A twin-wire arc gun feeds each 2 mm wire through a guide that also brings it the current: 200 A. Please do the guide on the near side.

Datum: the arc point on the barrel's axis. The guide starts 347.5 mm behind it, 24 mm to the side and 54 mm below, in a copper terminal with a slanted bore of 10.1 mm, and leaves there rising 12° forward. From 122 to 98 mm behind the arc it passes a soft bush, 36 mm to the side at axis height. It ends 39 mm from the arc, on a line at 30° to the axis, and takes a contact tip with an M6 stud 7 mm long. A PTFE liner of 4.7 mm runs inside, an insulating sleeve outside.

The barrel beside it has a 64 mm flange up to 272 mm behind the arc, then 48 mm up to 108 mm behind it. From 92 mm on there is a nozzle cap, 54 mm at most, with a slanted pocket of 15 mm for the guide's end. Wire must not kink. 1,000 a year.

Copper tube does both jobs: it carries the current and holds the liner. At 10 mm outside and 5 mm inside it has 59 mm² of metal, so 200 A is 3.4 A/mm². Over some 325 mm that loses about 4 W, little enough for the sleeve. The bore is 0.3 mm wider than the liner.

The tube is bent cold, with 80 mm radius at every bend, eight times its diameter; stiff 2 mm wire passes that without kinking, and one bending tool makes all the bends. It rises from the terminal to axis height, runs straight beside the barrel 36 mm off the axis, and turns in by 30° to the arc.

That last bend ends about 11.5 mm before the tube's end. The end is therefore straight where it is tapped M6 over 10 mm, and the contact tip points along the 30° line.

CAD program (CadQuery, mm):

```python
"""Near wire guide. x runs forward along the barrel and z up; the arc is at (544, 0, 120), and the near side is -y."""

import math
import cadquery as cq


def polar(r, angle, centre):
    return centre[0] + r * math.cos(math.radians(angle)), centre[1] + r * math.sin(math.radians(angle))


FEED_FRONT = 195
WIRE_Y = 24
FEED_NIP = (150, 56)
FEED_RISE = 12
BARREL_Z = 120
ARC_X = 544
WIRE_ANGLE = 30
GUIDE_D = 10
GUIDE_WALL = 2.5
GUIDE_BEND_R = 80
GUIDE_Y = 36
GUIDE_KNEE = ARC_X - GUIDE_Y / math.tan(math.radians(WIRE_ANGLE))
TIP_GAP = 18
TIP_L = 21


def on_wire(back, side):
    """The point on a wire so far before the arc."""
    return (*polar(back, 180 - side * WIRE_ANGLE, (ARC_X, 0)), BARREL_Z)


def on_feed(x, side):
    """The point at this x on a wire's straight, rising way through the terminal."""
    return x, side * WIRE_Y, FEED_NIP[1] + (x - FEED_NIP[0]) * math.tan(math.radians(FEED_RISE))


def guide_path(side):
    return [on_feed(FEED_FRONT + 1.5, side), on_feed(226, side), (350, side * GUIDE_Y, BARREL_Z), (GUIDE_KNEE, side * GUIDE_Y, BARREL_Z), on_wire(TIP_GAP + TIP_L, side)]


def rod(start, end, d):
    way = cq.Vector(end) - cq.Vector(start)
    return cq.Workplane(cq.Plane(origin=start, normal=way)).circle(d / 2).extrude(way.Length)


def bent_path(points, radius):
    """The line through the points, with an arc of this radius at each corner."""
    points = [cq.Vector(p) for p in points]
    edges = []
    last = points[0]
    for before, corner, after in zip(points, points[1:], points[2:]):
        into = (corner - before).normalized()
        out = (after - corner).normalized()
        half = into.getAngle(out) / 2
        setback = radius * math.tan(half)
        start = corner - into * setback
        middle = corner + (out - into).normalized() * (radius / math.cos(half) - radius)
        end = corner + out * setback
        edges += [cq.Edge.makeLine(last, start), cq.Edge.makeThreePointArc(start, middle, end)]
        last = end
    edges.append(cq.Edge.makeLine(last, points[-1]))
    return cq.Wire.assembleEdges(edges)


def bent_tube(points, d, bore):
    way = cq.Vector(points[1]) - cq.Vector(points[0])
    return (
        cq.Workplane(cq.Plane(origin=points[0], normal=way))
        .circle(d / 2)
        .circle(bore / 2)
        .sweep(bent_path(points, GUIDE_BEND_R))
    )


side = -1

guide = bent_tube(guide_path(side), GUIDE_D, GUIDE_D - 2 * GUIDE_WALL).cut(
    rod(on_wire(TIP_GAP + TIP_L - 1, side), on_wire(TIP_GAP + TIP_L + 10, side), 6)
)

result = guide
```
